- Job: anchor two gun cables inside the top of a charger cabinet. Datum: the cabinet's centre line; heights from the ground.
- It joins a steel cross rail: a channel 40 mm high, centred at 1752 mm, whose open side faces the cabinet's middle.
- Two cables of 32 mm run level at 1812 mm, on the side facing the door. Saddles 25 mm wide hold them 165 mm to each side of centre, each with two M6 screws at 1783 and 1841 mm.
- At the front of the cabinet it also carries a copper earth bar, 200 x 30 x 10 mm, centred at 1788 mm, by two M6 screws 170 mm apart. This joint earths the cabinet's body. Lug screws up to 60 mm from the bar's centre stand 3 mm out of its back.
- Screws are driven from the door's side only.
- A cable may be pulled toward the door with 300 N.
- The ceiling is at 1875 mm.
- Two per cabinet, 1,000 a year.

Cables and earth bar both sit just above the cross rail, so one flat plate welded over the rail's open back can hold them. It also closes the channel into a box over 360 mm.

- **Material:** 6 mm S235, laser cut. It gives each M6 screw six turns of thread, so no nut is needed on the side that nobody can reach.
- **Foot:** from 1728 to 1776 mm, which overlaps the 40 mm rail by 4 mm at top and bottom for the weld. At the top, weld only from 105 to 145 mm to each side of centre: the earth bar and the saddles' feet start at 1773 mm, 1 mm above the rail, and a bead behind the bar would hold it off its bare lands and spoil the earth joint. These short welds are enough, as a pull toward the door presses the top of the foot onto the rail.
- **Ears:** 30 mm wide and up to 1856 mm, behind the 25 mm saddles. Half the pull acts at the upper screw, 38 mm above the shoulder: 150 x 38 / (30 x 6² / 6) = 32 MPa.
- **Shoulders:** they carry the earth bar's ends. The 140 mm gap between them lets the lug screws' tips pass.
- **Coat:** powder, masked where the bar lies, because paint would insulate the earth joint.

The model, in FreeCAD:

```python
"""Cleat rail. Closes the back of a top cross rail; heights from the floor. Each ear takes a saddle, and the shoulders take the guns' earth bar."""

import FreeCAD as App
import Part
from FreeCAD import Vector

THICK = 4
HEAVY = 6
CROSS_H = 40
HIGH_RAILS_Z = (1170, 1752)
CLEAT_X, CLEAT_Z, CLEAT_W, SADDLE_HOLES = 165, 1812, 30, 58  # clamps of the gun cables, over the top rails and facing the doors
GUN_EARTH_Z, GUN_EARTH_BOLT = 1788, 85  # the guns' earth bar faces the front door
BAR_END = 15


def corners(w, h, x=0, y=0):
    return [(x - w / 2, y - h / 2), (x + w / 2, y - h / 2), (x + w / 2, y + h / 2), (x - w / 2, y + h / 2)]


def drill(shape, spots, d, reach=2500):
    """Round holes square to the XY plane, as far as reach to both sides of it."""
    return shape.cut([Part.makeCylinder(d / 2, 2 * reach, Vector(x, y, -reach)) for x, y in spots])


foot, middle = (HIGH_RAILS_Z[1] + s * (CROSS_H / 2 + THICK) for s in (-1, 1))
inner, shoulder, ear = GUN_EARTH_BOLT - BAR_END, GUN_EARTH_Z + BAR_END, CLEAT_Z + SADDLE_HOLES / 2 + BAR_END
side = [(CLEAT_X + CLEAT_W / 2, foot), (CLEAT_X + CLEAT_W / 2, ear), (CLEAT_X - CLEAT_W / 2, ear), (CLEAT_X - CLEAT_W / 2, shoulder), (inner, shoulder), (inner, middle)]
plan = side + [(-x, z) for x, z in side[::-1]]
outline = Part.makePolygon([Vector(x, z, -HEAVY) for x, z in plan + plan[:1]])
rail = Part.Face(outline).extrude(Vector(0, 0, HEAVY))
rail = rail.makeFillet(HEAVY, [e for e in rail.Edges if e.BoundBox.ZLength > HEAVY / 2])
rail = drill(rail, corners(2 * CLEAT_X, SADDLE_HOLES, 0, CLEAT_Z) + [(s * GUN_EARTH_BOLT, GUN_EARTH_Z) for s in (-1, 1)], 6)  # tapped M6

result = rail
Part.show(result)
```
